The paint tank of a wall finishing robot draws out on two telescopic slides. It stands in a tray that catches drips and slosh. This job is the tray's trough; two end plates, 1.5 mm thick, are welded into it later.

Datum: the tank's centre and the trough's underside.

- Tank: 358 long, 284 wide, flat floor, lifted in and out from above.
- Slides: one along each side, 76 high and 19 wide, starting level with the underside. Their mounting faces are 293 apart, with M5 threads at −130, 0 and +130 mm, 38 mm up.
- Length available: 200 mm behind the centre, 185 mm ahead.
- Full tank: 100 kg.
- At least 2.5 L must fit around the tank.
- Water-based paint, washed out often; 150 a year.

Wet paint and frequent washing call for stainless 304. A trough from one 1.5 mm sheet with six bends has no seam along its length, so only the ends need a tight weld.

The lower walls stand 290 mm apart inside, 3 mm clear of the tank on each side. They rise straight for 82 mm, which gives the 76 mm slides a flat face. Three 5.5 mm holes a side take sealed screws, each carrying about 1,000 N / 6 = 167 N. Their heads lie inside, in the 3 mm gap beside the tank. M5 button heads are 2.75 mm high and would leave only 0.25 mm a side, so a welded tank could jam on them. The screws therefore have extra-low heads, at most 1.5 mm high and bedded in polyurethane sealant, which leave 1.5 mm a side.

Straight walls 200 mm high would hold only about 1.6 L around the tank. Above the slides the walls therefore lean out by 17 mm a side and rise again to 200 mm. With the end plates in, that makes about 3 L to the brim. The wider mouth also guides the tank as it is lowered.

The trough is 381 mm long, with most of the spare length behind the tank.

The part in CadQuery (millimetres):

```python
"""Drip tray. A trough, whose two ends are welded in all round.

x and y start at the tank's centre, with +x ahead; the trough's underside lies at z = 414.5.
"""

import math
import cadquery as cq

SKIN = 1.5
BEND = 1.5
BARREL_HALF = (179, 142)
BARREL_Z = (416, 991)
DRIP_Z = BARREL_Z[0] - SKIN
DRIP_H = 200
DRIP_PLAY = 3
DRIP_KNEE = 82
DRIP_FLARE = 17
DRIP_X = (-BARREL_HALF[0] - DRIP_FLARE - SKIN, BARREL_HALF[0] + DRIP_PLAY + SKIN)
SLIDE = (356, 19, 76)
SLIDE_SCREWS = (-130, 0, 130)  # M5 with extra-low heads, at most 1.5 high and bedded in sealant, so that the tank passes them
CLEAR = {3: 3.4, 4: 4.5, 5: 5.5, 6: 6.6, 8: 9, 10: 11}


def tray_section(inset):
    """The corners of the drip tray's section, so far inside it."""
    y, knee = BARREL_HALF[1] + DRIP_PLAY + SKIN - inset, DRIP_Z + DRIP_KNEE + inset * math.tan(math.radians(22.5))
    half = [(y, DRIP_Z + inset), (y, knee), (y + DRIP_FLARE, knee + DRIP_FLARE), (y + DRIP_FLARE, DRIP_Z + DRIP_H)]
    return [(-u, v) for u, v in half[::-1]] + half


def block(inset):
    """The tray's section as a full block with rounded bends, so far inside it."""
    section = tray_section(inset)
    flare, knee, bottom = [v for u, v in section[1:4]]
    return (
        cq.Workplane("YZ", origin=(DRIP_X[0], 0, 0))
        .polyline(section)
        .close()
        .extrude(DRIP_X[1] - DRIP_X[0])
        .edges("|X")
        .filter(lambda e: abs(e.Center().z - knee) < 0.01)
        .fillet(BEND + inset)
        .edges("|X")
        .filter(lambda e: min(abs(e.Center().z - bottom), abs(e.Center().z - flare)) < 0.01)
        .fillet(BEND + SKIN - inset)
    )


y = BARREL_HALF[1] + DRIP_PLAY + SKIN
screw_holes = (
    cq.Workplane("XZ", origin=(0, 0, DRIP_Z + SLIDE[2] / 2))
    .pushPoints([(x, 0) for x in SLIDE_SCREWS])
    .circle(CLEAR[5] / 2)
    .extrude(y + SKIN, both=True)
)

result = block(0).cut(block(SKIN)).cut(screw_holes)
```
